- Job: a walled surround for the connectors, mast foot and radio on a robot's rear deck. Its floor also sets the gap in which a gasket is squeezed.
- Datum: x forward from the middle axle, y from the centreline, heights from the deck.
- Connector panel, lying on the floor: x −685 to −490, y ±215; its front edge is cut back to x −510 over y ±105, clear of the column.
- Gasket round the deck's opening: outer edge x −609 to −525, y ±192; 3 mm thick, to be squeezed by a third.
- M6 screws at x −590 and −510, y ±204.5. M6 studs at x −616 (y −120, −60, 0, 160) and x −518 (y ±40, ±120).
- Latches on the hull's sides, at x −500, y ±220, hook over a rim 55 mm up.
- The arm's column turns about x −290; its corners sweep a 191 mm radius. Fingers need 25 mm there.
- Outdoors. Ten a year.

Squeezing a 3 mm gasket by a third leaves a 2 mm gap, so the floor is 2 mm thick and acts as the stop. That settles the sheet: 2 mm 5052 aluminium, which folds cleanly on a 2 mm inner radius.

The pan is laser-cut and folded up on four sides to 55 mm, where the latches hook on. At 205 by 440 mm outside, it leaves 3 mm round the panel. The corners are relieved at the bends, and the walls close up above.

The floor's opening runs 1 mm outside the gasket, so the sponge lies on the deck and is not pinched under the tray's edge.

A straight front wall at x −485 would stand only 4 mm from the turning column. The front is therefore notched back to x −510 over y ±105, floor and wall together, which leaves 29 mm for fingers. Twelve 6.6 mm holes let the screws and studs through.

The part in FreeCAD (millimetres):

```python
"""Tray."""

import math
import FreeCAD as App
import Part
from FreeCAD import Vector

CLEAR = {3: 3.4, 4: 4.5, 5: 5.5, 6: 6.6, 8: 9, 10: 11, 12: 13.5}  # ISO 273
HULL_HALF = 220
SIDE_T = 8
HULL_IN = HULL_HALF - SIDE_T
RAIL = 15
RAIL_Y = HULL_IN - RAIL / 2
TRAY_SCREWS_X = (-590, -510)
GASKET_W = 7
TRAY_X = (-690, -485)
TRAY_H = 55
TRAY_T = 2
TRAY_WINDOW = (-602, -532, 185)
TRAY_NOTCH = (-510, 105)  # leaves 29 mm for fingers where the column's corners pass
RADIO_AT = (-640, 80)
RADIO_FEET = (24, 80)
RADIO_STUDS = [(RADIO_AT[0] + RADIO_FEET[0], RADIO_AT[1] + s * RADIO_FEET[1]) for s in (-1, 1)]  # these also hold the radio's front feet
PANEL_STUDS = [(RADIO_STUDS[0][0], y) for y in (-120, -60)] + [(-518, y) for y in (-120, -40, 40, 120)]  # draw the deck up to the panel along its window


def spot(axis, point, along):
    """The place of a point (y, z), (x, z) or (x, y) at a coordinate along x, y or z."""
    return Vector(*point[:"xyz".index(axis)], along, *point["xyz".index(axis):2])


def outline(points, radii):
    """A face through square corners, each rounded to its radius."""
    corners = []
    for i, (p, radius) in enumerate(zip(points, radii)):
        a = (points[i - 1] - p).normalize()
        b = (points[(i + 1) % len(points)] - p).normalize()
        middle = p + (a + b) * (radius * (1 - math.sqrt(0.5)))
        corners.append((p + a * radius, middle, p + b * radius))
    edges = []
    for i, (start, middle, end) in enumerate(corners):
        edges.append(Part.LineSegment(corners[i - 1][2], start).toShape())
        if radii[i]:
            edges.append(Part.Arc(start, middle, end).toShape())
    return Part.Face(Part.Wire(edges))


def oblong(u0, u1, v0, v1, radius=0):
    return [(u0, v0, radius), (u1, v0, radius), (u1, v1, radius), (u0, v1, radius)]


def folded(u0, u1, height, thick, radius):
    """The section of a sheet folded up at both sides, as corners (u, v, radius)."""
    outer = [(u0, height, 0), (u0, 0, radius + thick), (u1, 0, radius + thick), (u1, height, 0)]
    inner = [(u1 - thick, height, 0), (u1 - thick, thick, radius), (u0 + thick, thick, radius), (u0 + thick, height, 0)]
    return outer + inner


def slab(axis, corners, a, b):
    """Extrudes an outline along x, y or z, from a to b."""
    face = outline([spot(axis, c[:2], a) for c in corners], [c[2] for c in corners])
    return face.extrude(spot(axis, (0, 0), b - a))


def block(x0, x1, y0, y1, z0, z1):
    return Part.makeBox(abs(x1 - x0), abs(y1 - y0), abs(z1 - z0), Vector(min(x0, x1), min(y0, y1), min(z0, z1)))


def tray_window(more=0):
    back, front, half = TRAY_WINDOW
    return oblong(back - more, front + more, -half - more, half + more, 10 + more)


def tray_notch():
    back, half = TRAY_NOTCH
    return oblong(back, TRAY_X[1] + 20, -half, half, 10)


(back, front), relief = TRAY_X, 2 * TRAY_T + 1
tray = slab("y", folded(back, front, TRAY_H, TRAY_T, TRAY_T), relief - HULL_HALF, HULL_HALF - relief)
walls = [slab("x", folded(-HULL_HALF, HULL_HALF, TRAY_H, TRAY_T, TRAY_T), back + relief, front - relief)]
for x in (back, front - TRAY_T):  # the walls close up at the corners
    walls.append(block(x, x + TRAY_T, TRAY_T + 0.4 - HULL_HALF, HULL_HALF - TRAY_T - 0.4, relief + 2, TRAY_H))
for s in (-1, 1):
    walls.append(block(back, front, s * HULL_HALF, s * (HULL_HALF - TRAY_T), relief + 2, TRAY_H))
tray = tray.multiFuse(walls).removeSplitter()

tray = tray.cut(slab("z", tray_window(GASKET_W + 1), 0, TRAY_T))
tray = tray.cut(slab("z", tray_notch(), 0, TRAY_H))
for x, y in [(x, s * RAIL_Y) for x in TRAY_SCREWS_X for s in (-1, 1)] + PANEL_STUDS + RADIO_STUDS:
    tray = tray.cut(Part.makeCylinder(CLEAR[6] / 2, TRAY_T, Vector(x, y, 0)))

result = tray.removeSplitter()
Part.show(result)
```
